A shape sorter for one- to three-year-olds has a 31 mm square opening with 1.7 mm corner radii. We need the block for it: loose, easy to grip, and posted by a child who doesn't aim well.

Next to that opening is a round one, 36 mm across. The block must not pass it in any position, even on its side, and should be at least 1 mm a side too large. It must also stay out of the toy standard's small-parts cylinder, 31.7 mm across.

Expect drops on hard floors, chewing and damp wiping. We make 20,000 toys a year, with one such block in each.

A 30 mm square leaves 0.5 mm a side in the opening. Pushed end first at the round opening, it is over 41 mm across its corners and stops.

The trap is the side view. Held sideways, the block shows 30 mm by its own length, and anything shorter than about 20 mm would slip through the 36 mm circle. I make it 26 mm long: the diagonal is then √(30² + 26²) = 39.7 mm, or 39.1 mm with rounded edges, which is 1.5 mm a side too large. The same diagonal keeps it out of the small-parts cylinder.

Planed beech strip is sawn into slices, drum sanded and painted. The long corners are rounded 1.2 mm, so they clear the opening's 1.7 mm radii, and the end edges 0.7 mm.

The model, in OpenSCAD:

```openscad
// Square block.

$fn = 96;

BLOCK_L = 26;
// the least that the sanding drum rounds a sawn slice's corners and ends
BLOCK_R = 1.2;
BLOCK_EDGE = 0.7;
radius = 15;  // to the flats; a wrong block is 1 mm a side or more too large, any way round

// upright post with rounded ends, one for each corner of the block
module corner_post() {
    rotate_extrude()
        intersection() {
            translate([-BLOCK_R, 0])
                offset(r = BLOCK_EDGE)
                    offset(delta = -BLOCK_EDGE)
                        square([2 * BLOCK_R, BLOCK_L]);
            square([BLOCK_R, BLOCK_L]);
        }
}

module prism() {
    hull()
        for (x = [-1, 1], y = [-1, 1])
            translate([x * (radius - BLOCK_R), y * (radius - BLOCK_R), 0])
                corner_post();
}

prism();
```
